Inside a closed linear axis, a carriage joins ball nut, guide and outer table; 200 a year. From the slider's middle, the centre line and the mounting face, it lies in a channel 33 mm wide, over a rail 13 mm high and under lips 44 to 47 mm up that leave a 24 mm slot; it bolts to two guide blocks 39.3 x 30 mm, 18 mm high, with shallow M3 on 12 x 21 mm and end oil holes 15.9 up; a 12 mm screw runs 26 mm up, whose nut, 24 mm across and 21 long behind an 8 mm flange, has four screws at ±12.5 and ±9 and a grease port 14.5 above its axis; and the table sits 48.1 mm up on four M4 at -18.5 and 11.5, ±6, and brings grease in at -4.5, 6. Bumpers meet nut flange and carriage at ±53 with up to 3.2 kN; below 21.5 mm a guide block may run 8 mm past the one at +53. The table's load rolls the carriage with 7 N·m, or about 120 N·m when a gripper jams.

Bores, flat seats and crossing ducts call for milling, in 6061-T6. The carriage is 98 mm long and 32 mm wide, 0.5 mm clear of the channel on each side, with a 23 mm neck through the slot.

The nut sits at one end and both guide blocks beside it, since a 24 mm nut 26 mm up has no room above them. Its seat is 24.5 mm wide: the nut takes its place from the screw, and is then tightened. Under the seat only 0.25 mm of metal would remain, so a 10 mm wide opening removes it.

Eight M3 x 20 reach down from side notches and enter the blocks by 2.5 mm. In a jam at full thrust the roll would put 120 / 0.021 / 4 = 1430 N on each. It would also be half as much again as the two MGW9C blocks bear, about 80 N·m, so the designer of the drive that moves the gripper up and down is asked to limit its thrust from 1070 N to 400 N. With the table's load that leaves 120 x 400 / 1070 + 7 = 52 N·m, and 620 N on each screw.

A 4.4 mm rib between the blocks holds a grease duct and feeds both oil holes. Grooves in the neck's top, closed by the table, lead grease to it and to the nut.

The part in build123d (millimetres):

```python
"""X carriage."""

import math
from collections import namedtuple
from build123d import *

PITCH = {2: 0.4, 2.5: 0.45, 3: 0.5, 4: 0.7, 5: 0.8}  # ISO 261 coarse threads
CLEAR = {2: 2.4, 2.5: 2.9, 3: 3.4, 4: 4.5, 5: 5.5}  # ISO 273 medium holes
SINK = 2.24  # ISO 10642 head over thread diameter
REAM_STOCK, REAM_ROOM = 0.2, 0.6  # a reamed hole is drilled this much smaller and, if blind, deeper
SLOT_ROOM = 0.6  # the second dowel of a pair lies in a slot this much longer than wide
EDGE_BREAK = 0.3  # on cut edges, and as the lead-in of dowel holes
SIDE_WALL = 2
LIP = 3
COVER_FOOT = 2
RAIL_GROOVE, CREST_R = 0.5, 2.2
RAIL_ROOM = 0.3  # the rail is pushed against one shoulder of its groove, and the other stands clear
TONGUE_L = 7
FOOT_L = 28
IDLE_DEPTH = 5
BUMPER_T = 5
STRIP_T = 0.1  # full hard with rounded edges, which endures 550 MPa: a pass bends it from +375 to -140 MPa
TABLE_GAP = 0.5
NECK_GROOVE = 0.6
NOTCH_W = 6.5  # room for the guide blocks' screws
PAD_H = 3.5
SKIRT = 1.5
ROLLER_D = 4
ROLLER_PLAY = 0.4
NIPPLE_X = -4.5
GALLERY_W, GALLERY_DEEP, GALLERY_R, DUCT_D, DUCT_LEAN, OIL_HOLE_D = 2.5, 1.5, 1.2, 2.2, 10, 1.2  # grease ways in the carriage
RIB_WALL = 0.8  # round the duct in the rib that the guide blocks' end faces seal against
NUT_FLANGE_T, NUT_FLOAT, NUT_RELIEF, SCREW_RELIEF = 8, 0.5, (10, 1.5, 4), (6, 0.8, 1.5)  # reliefs: width, depth, corner
FLAG_HOLES = (4, 8)
FLAG_W = 14
FLAG_X = sum(FLAG_HOLES) / 2
HOME_STEP = 45
TRIP_MARGIN = 1  # from the end of the stroke to the limit's trip point


class Module:
    """The sizes of one linear module, and those that follow from them."""

    def __init__(m, **sizes):
        vars(m).update(sizes)
        m.channel = m.narrow - 2 * SIDE_WALL
        m.floor = m.seat + RAIL_GROOVE
        m.groove = (-m.rail[1] / 2, m.rail[1] / 2 + RAIL_ROOM)
        m.span, m.deck = m.length - m.end_plate, m.ledge - COVER_FOOT
        m.clamp_x = m.clamp_l / 2 + 0.3
        m.trough = max(m.channel, m.block[1] + 1)
        m.travel = m.stroke + 2 * (TRIP_MARGIN + m.overrun)
        m.first, m.last = (m.span - m.travel) / 2, (m.span + m.travel) / 2
        m.reach = m.first - TONGUE_L - BUMPER_T
        m.nut_x, m.nut_end = NUT_FLANGE_T - m.reach, m.nut_l - m.reach
        m.nut_port = m.nut / 2 + 2.5
        m.rib_t = m.duct + 2 * RIB_WALL
        m.rib = (m.rib_x - m.rib_t / 2, m.rib_x + m.rib_t / 2)
        m.blocks = [m.rib_x + side * (m.rib_t + m.block[0]) / 2 for side in m.block_sides]
        m.belly_end = min(m.rib[0], m.blocks[0] - m.block[0] / 2 - 0.5)
        m.rail_x = TONGUE_L + FOOT_L + 1
        m.sole_x = m.undercut - TONGUE_L + 4.5
        m.block_top = m.seat + m.block[2]
        m.belly = m.seat + m.rail[2] + 0.5
        m.shoulder, m.ridge = m.top - LIP - 1, m.top - LIP / 2
        m.notch_z = m.block_top + m.block_screw - 2.5  # all that a miniature block's shallow M3 holes take
        m.neck, m.neck_top = m.slot - 1, m.top + TABLE_GAP + NECK_GROOVE
        m.crest, m.tongue_top = m.slot - 0.4, m.top - LIP - CREST_R
        m.throat = m.strip + 1
        m.web, m.web_top = m.lift_x - ROLLER_D / 2 - 1.5, m.top + m.rise - 0.4
        m.table_l, m.table_w, m.rib_top = m.middle - 1, 2 * m.tool[1] + m.pad_w, m.pads - PAD_H
        m.pad_end = min(m.middle / 2 - 1.2, m.tool[0] + 6)
        m.cover_w, m.cover_low, m.cover_top = m.table_w + 2 * SKIRT, m.top + 0.7, m.pads - 0.5
        m.ceiling, m.vault = m.top + m.rise + 0.8, m.lift_x + 1.5
        m.lift_z, m.lay_z = m.top + m.lift - ROLLER_D / 2, m.top + STRIP_T + ROLLER_PLAY + ROLLER_D / 2
        m.roller_l = m.throat - 2 * ROLLER_PLAY
        m.grease_z, m.flag_z = m.top + m.rise / 2 + 0.5, m.top + 5.5
        m.foot_y = m.channel / 2 - 4.5
        m.plate_low = m.deck + 0.1
        m.idle_x = m.span - TONGUE_L + IDLE_DEPTH
        near, far = m.first + FLAG_X - FLAG_W / 2 + m.overrun, m.last + FLAG_X + FLAG_W / 2 - m.overrun
        m.sensors = (near, near + HOME_STEP, far)


ADAPTER_T = 10
X_HEIGHT, X_START = 237, -268
X = Module(
    name="X", length=458, width=54, ledge=20, narrow=37, top=47, pads=62, axis=26, housing=56,
    strip=32, end_plate=10, clamp_l=9, clamp_y=8.5,
    slider=120, middle=74, cap_tip=37, cap_drop=2.2, cap_bevel=4.5, pad_w=8, tool=(22.5, 22.5), tool_thread=5, dowel=4,
    ledge_screws=(20, 122, 224, 326, 406), ledge_y=22.5,
    stroke=300, overrun=8, pose=276,
    mounts=range(40, 441, 100), mount_y=22, mount_thread=4, base_dowels=(60, 360), undercut=5,
    seat=6, rail=(408, 18, 7), rail_pitch=30, rail_sink=4.5,  # MGW9 rail
    block=(39.3, 30, 12), block_holes=(6, 10.5), block_sides=(-1, 1), block_screw=20, oil_drop=2.1, rib_x=17.8,  # two MGW9C blocks
    screw=12, lead=10, nut=24, nut_l=29, nut_flange=(32, 25), nut_holes=(12.5, 9), nut_thread=3,
    slot=24, rise=6, lift=5, arch=9.2, lift_x=28, lay_x=49, pin=40,
    neck_x=(-18.5, 11.5), neck_y=6, neck_thread=4, grease=2, grease_y=6, duct=2.8,
)
X_BACK = ADAPTER_T + X.pads
X.plane = Plane((X_START, X_BACK, X_HEIGHT), x_dir=(1, 0, 0), z_dir=(0, -1, 0))
DOWN = (0, 0, -1)
AHEAD = (1, 0, 0)
BACK = (-1, 0, 0)
RIGHT = (0, -1, 0)
SIDES = (-1, 1)
CUT = Mode.SUBTRACT
STANDING = (Align.CENTER, Align.CENTER, Align.MIN)
Bore = namedtuple("Bore", "kind at way d depth thread through sink counter along", defaults=(0, True, 0, None, None))


def clearance(at, way, size, depth, sunk=False, counter=None):
    return Bore("drill", at, way, CLEAR[size], depth, sink=SINK * size * sunk, counter=counter)


def blind(at, way, size, thread):
    return Bore("tap", at, way, size, thread + 3 * PITCH[size], thread, False)


def about(size, middle=0):
    return middle - size / 2, middle + size / 2


def corners(x, y):
    return [(i * x, j * y) for i in SIDES for j in SIDES]


def slab(xs, ys, zs, mode=Mode.ADD):
    with Locations((sum(xs) / 2, sum(ys) / 2, sum(zs) / 2)):
        Box(*(abs(b - a) for a, b in (xs, ys, zs)), mode=mode)


def pocket(xs, ys, zs, radius):
    with BuildSketch(Plane.XY.offset(zs[0])) as outline:
        with Locations((sum(xs) / 2, sum(ys) / 2)):
            RectangleRounded(xs[1] - xs[0], ys[1] - ys[0], radius)
    extrude(outline.sketch, zs[1] - zs[0], mode=CUT)


def rod(at, way, d, length, mode=Mode.ADD):
    with Locations(Plane(at, z_dir=way)):
        Cylinder(d / 2, length, align=STANDING, mode=mode)


def funnel(at, way, mouth, d, depth=None):
    with Locations(Plane(at, z_dir=way)):
        Cone(mouth / 2, d / 2, depth or (mouth - d) / 2, align=STANDING, mode=CUT)


def bore_seat(at, way, d, depth, lead_in=0.5):
    rod(at, way, d, depth, CUT)
    funnel(at, way, d + 2 * lead_in, d)


def dowel_slot(h):
    for width, depth, taper in ((h.d, h.depth, 0), (h.sink, EDGE_BREAK, 45)):
        with BuildSketch(Plane(h.at, x_dir=h.along, z_dir=h.way)) as outline:
            SlotCenterToCenter(SLOT_ROOM, width)
        extrude(outline.sketch, depth, taper=taper, mode=CUT)


def drill(*groups):
    for h in (h for group in groups for h in group):
        if h.kind == "slot":
            dowel_slot(h)
            continue
        rod(h.at, h.way, h.d - PITCH[h.d] if h.thread else h.d, h.depth, CUT)
        if h.thread:
            rod(h.at, h.way, h.d, h.thread, CUT)
        if h.kind == "ream" and not h.through:
            rod(h.at, h.way, h.d - REAM_STOCK, h.depth + REAM_ROOM, CUT)
        if h.sink:
            funnel(h.at, h.way, h.sink, h.d)
        if h.counter:
            rod(h.at, h.way, *h.counter, CUT)


def neck_holes(m):
    return [(x, s * m.neck_y) for x in m.neck_x for s in SIDES]


def gallery(m):
    """Grooves in the neck's top, closed by the table, that lead from the nipple's hole to the nut's duct and the guide's: (xs, ys) of each."""
    r = GALLERY_W / 2
    return [((3 - m.web - r, m.rib_x + r), (-r, r)), *((about(GALLERY_W, x), (-r, m.grease_y + r)) for x in sorted({NIPPLE_X, m.rib_x}))]


def carriage_holes(m):
    bed, feed_x, nut_z, oil_z, side = m.neck_top - GALLERY_DEEP, 3 - m.web, m.axis + m.nut_port, m.block_top - m.oil_drop, (m.channel - 1) / 2
    lean, both = math.radians(DUCT_LEAN), len(m.blocks) > 1
    return {
        "block": [clearance((b + x, y, m.notch_z), DOWN, 3, m.notch_z - m.block_top) for b in m.blocks for x, y in corners(*m.block_holes)],
        "table": [blind((x, y, m.neck_top), DOWN, m.neck_thread, m.neck_thread + 5) for x, y in neck_holes(m)],
        "nut": [blind((m.nut_x, y, m.axis + z), AHEAD, m.nut_thread, 7) for y, z in corners(*m.nut_holes)],
        "nut grease": [
            Bore("drill", (feed_x, 0, bed), DOWN, DUCT_D, bed - nut_z, through=False),
            Bore("drill", (m.nut_x, 0, nut_z), AHEAD, DUCT_D, feed_x - m.nut_x + 1.2, through=False),
        ],
        "guide grease": [
            Bore("drill", (m.rib_x, m.grease_y, m.neck_top), (0, math.sin(lean), -math.cos(lean)), m.duct, (m.neck_top - oil_z) / math.cos(lean), through=False),
            Bore("drill", (m.rib[1], 0, oil_z), BACK, OIL_HOLE_D, m.rib_t if both else m.rib_t / 2, through=both),
        ],
        "plug": [Bore("tap", (m.rib_x, side, oil_z), RIGHT, 2, side + 1, 2.7, False)],
    }


def carriage_reliefs(m):
    """Openings under the nut's seat and, where the screw runs close over the block, under its passage: box and corner radius."""
    (nut_w, nut_h, nut_r), (screw_w, screw_h, screw_r) = NUT_RELIEF, SCREW_RELIEF
    reliefs = [(((m.nut_x - nut_w, m.nut_end + 3), about(nut_w), (m.belly, m.belly + nut_h)), nut_r)]
    if m.axis - m.screw / 2 < m.block_top + 1:
        reliefs.append((((m.rib[1], m.reach + screw_w), about(screw_w), (m.block_top, m.block_top + screw_h)), screw_r))
    return reliefs


m = X

with BuildPart() as p:
    slab((m.nut_x, m.reach), about(m.channel - 1), (m.block_top, m.shoulder))
    for xs in ((m.nut_x, m.belly_end), m.rib):
        slab(xs, about(m.channel - 1), (m.belly, m.block_top))
    slab((m.nut_x, m.reach), about(m.neck), (m.shoulder, m.ridge))
    slab(about(2 * m.web), about(m.neck), (m.ridge, m.neck_top))
    with BuildSketch(Plane.XY.offset(m.notch_z)):
        for x, y, _ in (h.at for h in carriage_holes(m)["block"]):
            SlotCenterPoint((x, 2 * y), (x, y), NOTCH_W)
    extrude(amount=m.top, mode=CUT)
    for xs, ys in gallery(m):
        pocket(xs, ys, (m.neck_top - GALLERY_DEEP, m.neck_top), GALLERY_R)
    bore_seat((m.nut_x, 0, m.axis), AHEAD, m.nut + NUT_FLOAT, m.nut_end - m.nut_x + 0.5, 0.3)
    rod((m.nut_x, 0, m.axis), AHEAD, m.screw + 1, m.reach - m.nut_x, CUT)
    for box, radius in carriage_reliefs(m):
        pocket(*box, radius)
    drill(*carriage_holes(m).values())

result = p.part
```
